This part ends the upper arm tube of a robot and fixes it to a joint housing. The datum is the floor of the housing's round port; z points out along the tube.

Needs:
1. The port is 116 mm across, with a recess 111 mm wide and 5.85 deep.
2. Its floor has ten M4 threads, 8.2 deep, on a 100 mm circle at ±30°, 60°, 90°, 120° and 150°.
3. An M3 × 8 screw comes in radially through the port's rim at 0°, z = 3, and sets the angle.
4. The tube is 86 mm outside and ends at z = 14. It is bored to 74.6 mm for 23 mm, and has a 4 mm pin hole at 0°, 8 mm from its end.
5. Wires need a 50 mm clear passage.
6. A hard stop loads the joint with 235 N m, in bending or in twist.
7. Make 6,000 a year.

Everything but the holes is round, so I turn it from 6061-T6 bar and drill it afterwards.

A pilot of 110.9 mm, 6 deep, centres it in the recess. It is 0.15 mm deeper than the rim, so the flange seats on the port's floor. Behind it a 4 mm collar matches the port's 116 mm.

The tube is bonded over a spigot 74.48 mm across and 22 long, which leaves 0.06 mm all round for adhesive. A twist of 235 N m shears that bond at only 1.2 MPa. A 4.1 mm hole at z = 22 takes the pin that keeps the angle while the adhesive sets.

In bending, the worst of the ten screws sees about 1.1 kN. Their heads sit in 7.8 mm spot faces, 1 deep. A 3 mm radius joins neck and collar; it ends at radius 46, just inside the spot faces at 46.1. An M3 thread in the pilot's edge takes the angle screw. The bore is 68 mm.

The model, in OpenSCAD:

```openscad
// Upper arm flange.

$fn = 96;

eps = 0.01;

tap_pitch = 0.5;  // M3
tap_drill = 2.5;
clear_d = 4.5;  // M4
edge = 0.3;  // lead-in chamfers
port_play = 0.1;
bond = 0.06;
ring_angles = [for (side = [1, -1], a = [30:30:150]) side * a];  // ten coupling screws, five a side

r = 58;
pilot = 6;
pilot_d = 111;
ring_d = 100;
align_d = 3;
align_thread = 6.7;

upper_d = 86;
upper_wall = 6;
upper_collar = 4;
upper_neck = 14;
upper_blend = 3;
upper_sink = 1;
upper_sink_d = 7.8;
spigot = 22;
spigot_wall = 3;
tube_pin_d = 4;  // clocks each bonded flange to its tube
tube_pin_l = 8;
tube_pin_at = 8;
tube_pin_play = 0.1;

pilot_chamfer = 0.5;
spigot_chamfer = 0.8;

top = pilot + upper_collar;
spigot_top = upper_neck + spigot;
pilot_r = (pilot_d - port_play) / 2;
spigot_r = upper_d / 2 - upper_wall + 0.3 - bond;
bore_r = upper_d / 2 - upper_wall - spigot_wall;

// Goes down from the origin.
module bore(d, depth) {
    translate([0, 0, -depth])
        cylinder(d = d, h = depth + eps);
}

module tapped(d, depth) {
    bore(d, depth);
    bore(tap_drill, depth + 2 * tap_pitch);
}

module alignment_hole() {
    translate([pilot_d / 2, 0, pilot / 2])
        rotate([0, 90, 0])
            tapped(align_d, align_thread);
}

module tube_pin_hole() {
    translate([upper_d / 2, 0, upper_neck + tube_pin_at])
        rotate([0, 90, 0])
            bore(tube_pin_d + tube_pin_play, 2 * tube_pin_l);
}

module upper_flange_outline() {
    polygon(concat(
        [
            [bore_r, spigot_chamfer],
            [bore_r + spigot_chamfer, 0],
            // The pilot that enters a port, and the bright collar behind it.
            [pilot_r - pilot_chamfer, 0],
            [pilot_r, pilot_chamfer],
            [pilot_r, pilot],
            [r - edge, pilot],
            [r, pilot + edge],
            [r, top - edge],
            [r - edge, top]
        ],
        // The blend from the collar to the neck.
        [for (a = [270:-3.75:180])
            [upper_d / 2 + upper_blend + upper_blend * cos(a),
             top + upper_blend + upper_blend * sin(a)]],
        // From the shoulder, on which the tube ends, round the spigot that is bonded in it.
        [
            [upper_d / 2, upper_neck],
            [spigot_r, upper_neck],
            [spigot_r, spigot_top - spigot_chamfer],
            [spigot_r - spigot_chamfer, spigot_top],
            [bore_r + spigot_chamfer, spigot_top],
            [bore_r, spigot_top - spigot_chamfer]
        ]
    ));
}

module upper_flange() {
    difference() {
        rotate_extrude($fn = 360)
            upper_flange_outline();
        for (a = ring_angles)
            rotate([0, 0, a])
                translate([ring_d / 2, 0, top]) {
                    bore(clear_d, upper_neck);
                    bore(upper_sink_d, upper_sink);
                }
        alignment_hole();
        tube_pin_hole();
    }
}

upper_flange();
```
